In each drive of a toy quadcopter, this gear takes the motor's torque and carries the propeller above the pod. Measure from the upper bush's end face, z = 0, on the rotor axis; the gear rests there when stopped, and lifts by up to 0.6 mm in flight. The nylon pinion has 10 teeth, module 0.3, 20°, shifted +0.45, from z = 0 to 3.4, at 11.1 mm centres that may be 0.1 mm out. The reduction is 6.4:1.

The steel shaft is 2.00 mm to z = 6.4, then necks to 1.8 mm, with a knurl rising to 1.95 on the last 6 mm, and ends at z = 18.7. The propeller's socket opens downward at z = 9.2 and narrows by 0.6° a side to 4.5 mm across at its floor, z = 26.7, with a flat 1.75 mm from the axis and 4.7 mm deep; its 1.7 x 6 screw passes a 1.4 mm web. The pod leaves a 10.3 mm radius round the teeth, free up to z = 4.1, and a 7.4 mm hole above. Expect 7.4 mN m at 5,450 rpm, 0.6 N of lift and 10 N sideways at z = 25.7. A blocked propeller brings up to 27 mN m, until the motor is cut within 20 ms. We use 400,000 a year.

Acetal runs dry against nylon with little friction, and moulding lets the gear and the propeller's sleeve be one piece. Torque then never has to pass through the knurl.

Sixty-four teeth give the ratio. At full throttle they carry 7.4/9.6 = 0.8 N, and with the propeller blocked 27/9.6 = 2.8 N. At the tip of a single tooth, 0.84 mm above a root 0.52 mm thick, that gives about 26 MPa, less than half of what acetal bears, so 2 mm of width is enough. They are shifted -0.45 to match the pinion, thinned for 0.1 mm of backlash, and long enough to stay in mesh when the centres vary. An 0.8 mm web with five holes saves mass. The hub stands 0.5 mm below the teeth, so only the hub touches the bush.

The bore is 1.98 mm on the ground shaft, which centres the gear, and 1.78 mm on the knurl, which grips it. Its closed floor stops the press at the right depth.

The sleeve is 4.4 mm across at its top, with a flat for the propeller. Just above the shaft's end, the side knock gives 70 N mm over 9.3 mm³, about 7.5 MPa.

The model, in CadQuery:

```python
"""Main gear."""

import math
import cadquery as cq

DRAFT = 1
CORE_DRAFT = 0.6  # on the sleeve and its flat
SCREW_L = 6
PILOT_D = 1.35
TIP_ROOM = 0.6
MODULE = 0.3
GEAR_TEETH = 64
SHIFT = 0.45
BACKLASH = 0.1
PRESSURE_ANGLE = 20
GEAR_ADDENDUM = 1.15
DEDENDUM = 1.65
HUB_TOP = 71
PROP_SCREW_SEAT = 4.6
PROP_WEB = 1.4
MOTOR_FACE = 37  # underside of the plate that holds the upper bush; like HUB_TOP and SHAFT_TOP, a height above the ground under the craft
PRESS = 0.02  # how far the bore is under the shaft's ground part and its neck, on the diameter
PLATE_T = 1
SHAFT_D = 2
END_PLAY = 0.6
KNURL_D = 1.8
KNURL_L = 6
NECK_L = 12
BUSH_D = 4
BUSH_PROUD = 0.3
GEAR_Z = MOTOR_FACE + PLATE_T + BUSH_PROUD
GEAR_HUB, GEAR_W, GEAR_RIM, GEAR_WEB = 0.5, 2, 0.8, 0.8
GEAR_HOLES, GEAR_HOLE_D, GEAR_HOLE_R = 5, 4.4, 5.4
SLEEVE_TOP = HUB_TOP - PROP_SCREW_SEAT - PROP_WEB
SLEEVE_D, FLAT_L, FLAT_AT = 4.4, 5, 1.7  # diameter at its top
SHAFT_TOP = 57
LEAD_IN = 0.3


def lean(height, angle=DRAFT):
    return height * math.tan(math.radians(angle))


def sleeve():
    """The gear's sleeve and the boss under it, with the flat that drives the propeller."""
    top = SLEEVE_TOP - GEAR_Z
    flat = (
        cq.Workplane("YZ")
        .polyline([
            (FLAT_AT, top),
            (FLAT_AT + lean(FLAT_L, CORE_DRAFT), top - FLAT_L),
            (SLEEVE_D, top - FLAT_L),
            (SLEEVE_D, top),
        ])
        .close()
        .extrude(SLEEVE_D, both=True)
    )
    return (
        cq.Workplane("YZ")
        .polyline([
            (0, 0),
            (BUSH_D / 2, 0),
            (BUSH_D / 2 + lean(GEAR_WEB_TOP), GEAR_WEB_TOP),
            (SLEEVE_D / 2 + lean(top - GEAR_WEB_TOP, CORE_DRAFT), GEAR_WEB_TOP),
            (SLEEVE_D / 2, top),
            (0, top),
        ])
        .close()
        .revolve(360, (0, 0, 0), (0, 1, 0))
        .cut(flat)
        .faces(">Z")
        .edges()
        .chamfer(LEAD_IN / 2)
    )


def toothed(count, shift, addendum, thinner):
    """The outline of a disc with involute teeth, one of them on +x."""
    angle, pitch = math.radians(PRESSURE_ANGLE), MODULE * count / 2
    base, root, tip = pitch * math.cos(angle), pitch - MODULE * (DEDENDUM - shift), pitch + MODULE * (addendum + shift)
    middle = (base + tip) / 2

    def flank(radius, tooth, side):
        roll = math.acos(min(base / radius, 1))
        half = (math.pi / 2 + 2 * shift * math.tan(angle) - thinner / MODULE) / count + math.tan(angle) - angle - math.tan(roll) + roll
        turn = 2 * math.pi * tooth / count + side * half
        return radius * math.cos(turn), radius * math.sin(turn)

    outline = cq.Workplane("XY", origin=(0, 0, GEAR_HUB)).moveTo(*flank(root, -1, 1))
    for tooth in range(count):
        outline = (
            outline.lineTo(*flank(root, tooth, -1))
            .lineTo(*flank(base, tooth, -1))
            .threePointArc(flank(middle, tooth, -1), flank(tip, tooth, -1))
            .lineTo(*flank(tip, tooth, 1))
            .threePointArc(flank(middle, tooth, 1), flank(base, tooth, 1))
            .lineTo(*flank(root, tooth, 1))
        )
    return outline.close()


GEAR_RIM_R = MODULE * (GEAR_TEETH / 2 - DEDENDUM - SHIFT) - GEAR_RIM
GEAR_WEB_TOP = GEAR_HUB + (GEAR_W + GEAR_WEB) / 2


def gear_bore():
    """It is centred by the shaft's ground part and gripped by the knurl. Its floor is closed, and stops the press with the whole of the shaft's end."""
    top = SHAFT_TOP - GEAR_Z
    wide, narrow = (SHAFT_D - PRESS) / 2, (KNURL_D - PRESS) / 2
    return (
        cq.Workplane("XZ")
        .polyline([
            (0, top),
            (0, 0),
            (wide + LEAD_IN / 2, 0),
            (wide, LEAD_IN),
            (wide, top - NECK_L + END_PLAY),
            (narrow, top - KNURL_L),
            (narrow, top),
        ])
        .close()
        .revolve(360, (0, 0, 0), (0, 1, 0))
    )


rim = (
    toothed(GEAR_TEETH, -SHIFT, GEAR_ADDENDUM, BACKLASH)
    .moveTo(0, 0)
    .circle(GEAR_RIM_R)
    .extrude(GEAR_W)
)
web = (
    cq.Workplane("XY", origin=(0, 0, GEAR_WEB_TOP - GEAR_WEB))
    .circle(GEAR_RIM_R)
    .polarArray(GEAR_HOLE_R, 0, 360, GEAR_HOLES)
    .circle(GEAR_HOLE_D / 2)
    .extrude(GEAR_WEB)
)

# the tapping screw's pilot enters at the top, with its lead-in
result = (
    rim.union(web)
    .union(sleeve())
    .cut(gear_bore())
    .faces(">Z")
    .workplane(origin=(0, 0, 0))
    .cskHole(PILOT_D, PILOT_D - 0.2 + 2 * lean(0.6, 30), 60, SCREW_L + TIP_ROOM - PROP_WEB)
)
```
